In the robot's head a plastic bottle of disinfectant stands on the floor, under a plastic dome. It holds 1.1 kg of liquid and must not lift or rattle as the robot drives. The head is also under slight air pressure from a blower, and that air should not escape at the filler. One piece between bottle and dome should do both; 400 a year.

From the bottle's upright axis: its neck is 36 mm across and meets the roof in a 3 mm fillet. The roof is flat out to 76 mm in diameter, then rounds off. The dome's underside is flat there and lies 6 mm above the roof. Its opening for the neck is 46 mm across. The piece stays with the dome when that is taken off. Drips of hydrogen peroxide are likely.

Holding down and sealing both ask for steady pressure all round the neck, so the piece is a ring of soft foam. It must be closed-cell EPDM foam: open cells would let the air through and soak up the peroxide that runs down beside the neck.

The gap is 6 mm and the foam 8 mm thick. Squeezed by 2 mm, it presses the bottle onto its floor and takes up what the two plastic parts vary in height.

The inside diameter is 48 mm. That clears the neck's fillet, which ends at 42, and leaves the dome's 46 mm opening free for filling. The outside is 76 mm, where the bottle's flat roof ends; any wider and the rim would hang over the rounding and not seal. Between them lies a band 14 mm wide.

It is cut from sheet on a steel-rule die and glued to the dome, so it comes away with it.

CAD program (build123d, mm):

```python
"""Tank pad. Foam ring, squeezed between the dome and the reservoir."""

from build123d import *

DOME_TOP = 1363.5
TANK_D = 96
TANK_EDGE = 10
NECK_D = 36


def round_bar(d, start, end, mode=Mode.ADD):
    with Locations((0, 0, (start + end) / 2)):
        Cylinder(d / 2, abs(end - start), mode=mode)


def drill(d, places, depth=None):
    with Locations(*places):
        Hole(d / 2, depth or 2 * DOME_TOP)


with BuildPart() as pad:
    round_bar(TANK_D - 2 * TANK_EDGE, 0, 8)
    drill(NECK_D + 12, [(0, 0)])

result = pad.part
```
